Steel screws clamp the live arms of a welding gun to its frame. This part keeps each screw from touching the arm it passes through.

- Screw: M12, running right through.
- Hole in the arm: Ø16.5 mm, 48 mm long, with a flat insulating sheet over each end.
- Voltage: 9 V DC.
- It must carry none of the screw's clamping force, and no side load; dowels place the arm.
- It is slipped in by hand. Oil mist and some damp.
- Eight to a gun, 8,000 a year.

At 8,000 a year and with no load, this should be a stock tube cut to length. Phenolic laminate tube insulates, stands the damp and saws cleanly.

The 4.5 mm between screw and hole has to hold two walls and two clearances. A tube of 13 mm bore and 16 mm outside gives a 1.5 mm wall, ample for 9 V. It leaves 1 mm on diameter over the screw and 0.5 mm in the hole, so it slips in by hand even if the screw stands a little off centre.

Its length must never exceed the arm's own 48 mm. A nominal 48 mm would leave nothing for the saw: a tube cut 0.2 mm long would take clamping force. So the length is 47.5 mm, ±0.3 mm, and the longest tube is still 0.2 mm shorter than the arm. The clamping force then goes through the arm, not the tube. Less than 1 mm of the screw is left uncovered between the sheets, and there the tube's wall still holds it 1.5 mm off the arm. There is nothing else to machine.

The model, in CadQuery:

```python
"""Bolt insulator."""

import cadquery as cq

GUN_ARM = 48
BOLT_SLEEVE, BOLT_SLEEVE_WALL = 16, 1.5
END_PLAY = 0.5  # the saw's 0.3 either way never makes the tube as long as the arm

bore = BOLT_SLEEVE - 2 * BOLT_SLEEVE_WALL
outside = BOLT_SLEEVE
length = GUN_ARM - END_PLAY

result = cq.Workplane("XY").circle(outside / 2).circle(bore / 2).extrude(length)
```
